A desk-top robot arm stands on this piece and turns with it through 135 degrees to each side, where it must come to a stop. With heights from the table, it slides on a fixed rim of 100 mm outside and 95.4 mm inside diameter at 40 mm, over a deck at 38.4 mm with a 35 mm bore; in the bore stands a 6 mm pivot that ends at 42.5 mm, and a gear with two 3.6 mm drive pins, 9 mm either side of the axis, that reach 39.3 mm and give up to 1.2 N m. The shoulder's mount sits on top at 44 mm with 2.6 x 8 mm tapping screws at (±24.5, ±24.5), their heads seated at 46.7 mm, the arm's overturning moment reaches 1.2 N m when it is blocked, and behind the arm a fixed battery lid stands outside a 51 mm radius, with its front edge at x = 41.4 when the arm points to -x. Before that edge the lid has a low ledge, 35.6 mm high. A screw with a 7 mm washer on the pivot's end keeps the piece from lifting, and two screw heads under the shoulder's mount, at x = -7 and 8.5, hang down to 42.6 mm.

Turning, carrying and stopping can all be moulded into one ABS piece. A 100 mm skirt runs on the rim, so the overturning moment is taken at the widest radius. The rim can only push up; the washer on the pivot holds the hub's floor down, with up to 1.2 / 0.05 = 24 N and 0.3 mm of play. A well of 31 mm down to that floor, at 42.2 mm, makes room for the washer and for the mount's two screw heads. A hub of 34.7 mm runs in the bore, and a 6.1 mm hole runs on the pivot.

The drive pins enter two sockets of 3.75 mm. At 1.2 N m each pin pushes with 1.2 / 0.018 = 67 N, so the sockets stand in pillars that join the hub's floor. Between them the hub is hollow, to keep the walls near 1.6 mm.

The shoulder mount's screws have only the depth down to the deck. Bosses of 5.6 mm reach to 38.7 mm, 0.3 mm above it, and let the screws 5.3 mm in, two diameters.

A tab 10 mm wide stands out to 52.8 mm on the arm's side and hangs down outside the rim. It meets the battery lid's corner about a degree past 135, either way round, so no separate stop is needed.

The part in CadQuery (millimetres):

```python
"""Turntable."""

import math
import cadquery as cq

DRAFT, LEAD_IN = 0.6, 0.3
WALL, THIN = 1.8, 1.6
SHORT_SCREW = 8
PILOT = 2.1
SCREW_BOSS = 5.6
DRIVE_PIN = 3.6
DRIVE_R = 9
PIVOT_D = 6
DRUM_D = 100
BASE_GEAR_FACE = 36
RETAINER_TOP, RETAINER_DECK, RETAINER_BORE = 40, 38.4, 35
TABLE_TOP, TABLE_RIM, TABLE_WELL, TABLE_TAB = 44, 44.6, 31, (52.8, 10, 36)
MOUNT_D = 55
MOUNT_SCREW = 24.5
EAR_SEAT = 46.7
HUB_GAP = 0.3
WELL_FLOOR = 5.9
HUB_TUBE = 9.4
MOUNT_SCREWS = [(sx * MOUNT_SCREW, sy * MOUNT_SCREW) for sx in (-1, 1) for sy in (-1, 1)]
DRIVE_PINS = [(0, -DRIVE_R), (0, DRIVE_R)]


def spin(profile, *places):
    """Revolves an (r, z) profile about z, at each place."""
    solid = cq.Workplane("XZ").polyline(profile).close().revolve(360, (0, 0, 0), (0, 1, 0)).val()
    return cq.Workplane("XY").pushPoints(places or [(0, 0)]).eachpoint(lambda loc: solid.moved(loc))


def post(d, z0, z1, *places, lead=0, draft=DRAFT):
    """A round boss, d across at its foot z0, with a lead-in at its tip."""
    way, r = math.copysign(1, z1 - z0), d / 2 - abs(z1 - z0) * math.tan(math.radians(draft))
    tip = [(r, z1 - way * lead), (r - lead, z1)] if lead else [(r, z1)]
    return spin([(0, z0), (d / 2, z0), *tip, (0, z1)], *places)


def bore(d, z0, z1, *places, lead=0, draft=0):
    """A hole, d across at its mouth z0, with a lead-in there."""
    way, r = math.copysign(1, z1 - z0), d / 2 - abs(z1 - z0) * math.tan(math.radians(draft))
    mouth = [(d / 2 + lead, z0), (d / 2, z0 + way * lead)] if lead else [(d / 2, z0)]
    return spin([(0, z0), *mouth, (r, z1), (0, z1)], *places)


def pilot(d, z0, z1, *places):
    """A cored hole for a tapping screw, d across at half its depth."""
    return bore(d + abs(z1 - z0) * math.tan(math.radians(DRAFT)), z0, z1, *places, lead=0.2, draft=DRAFT)


def make_turntable():
    under, foot = TABLE_TOP - WALL, BASE_GEAR_FACE + HUB_GAP
    floor = foot + WELL_FLOOR
    reach, width, tab_foot = TABLE_TAB

    table = (
        post(DRUM_D, RETAINER_TOP, TABLE_RIM)
        .cut(bore(DRUM_D - 2 * THIN, TABLE_RIM, TABLE_TOP))
        .cut(bore(DRUM_D - 2 * WALL, RETAINER_TOP, under))
    )

    rib_start, rib_end = MOUNT_D / 2 + 1.5, 45
    rib = (
        cq.Workplane("XY", origin=(0, 0, TABLE_TOP))
        .rect(rib_end - rib_start, 2)
        .extrude(0.7)
        .edges("|Z")
        .fillet(0.9)
        .val()
    )
    ribs = (
        cq.Workplane("XY")
        .polarArray((rib_start + rib_end) / 2, 0, 360, 4)
        .eachpoint(lambda loc: rib.moved(loc))
    )
    table = table.union(ribs)

    # The tab meets the battery lid at each end of the swing
    tab = (
        cq.Workplane("XZ")
        .polyline([
            (1 - DRUM_D / 2, RETAINER_TOP),
            (-0.4 - DRUM_D / 2, RETAINER_TOP),
            (-0.5 - DRUM_D / 2, tab_foot),
            (0.1 - reach, tab_foot),
            (-reach, RETAINER_TOP),
            (0.1 - reach, TABLE_TOP - 1.5),
            (1.2 - reach, TABLE_TOP - 0.5),
            (1 - DRUM_D / 2, TABLE_TOP - 0.5),
        ])
        .close()
        .extrude(width / 2, both=True)
    )
    table = table.union(tab)

    # Hub that runs in the retainer and on the gearbox's pivot
    pocket = (
        post(TABLE_WELL, foot, floor - THIN)
        .cut(post(HUB_TUBE, foot, floor - THIN, draft=-DRAFT))
        .cut(post(DRIVE_PIN + 2.8, foot, floor - THIN, *DRIVE_PINS, draft=-DRAFT))
    )
    return (
        table
        .union(post(RETAINER_BORE - 0.3, under, foot, lead=LEAD_IN))
        .cut(bore(TABLE_WELL, TABLE_TOP, floor, draft=DRAFT))
        .cut(pocket)
        .cut(bore(PIVOT_D + 0.1, foot, floor, lead=LEAD_IN))
        .cut(bore(DRIVE_PIN + 0.15, foot, floor - THIN, *DRIVE_PINS, lead=LEAD_IN))
        .union(post(SCREW_BOSS, under, EAR_SEAT - SHORT_SCREW, *MOUNT_SCREWS))
        .cut(pilot(PILOT, TABLE_TOP, RETAINER_DECK, *MOUNT_SCREWS))
    )


result = make_turntable()
```
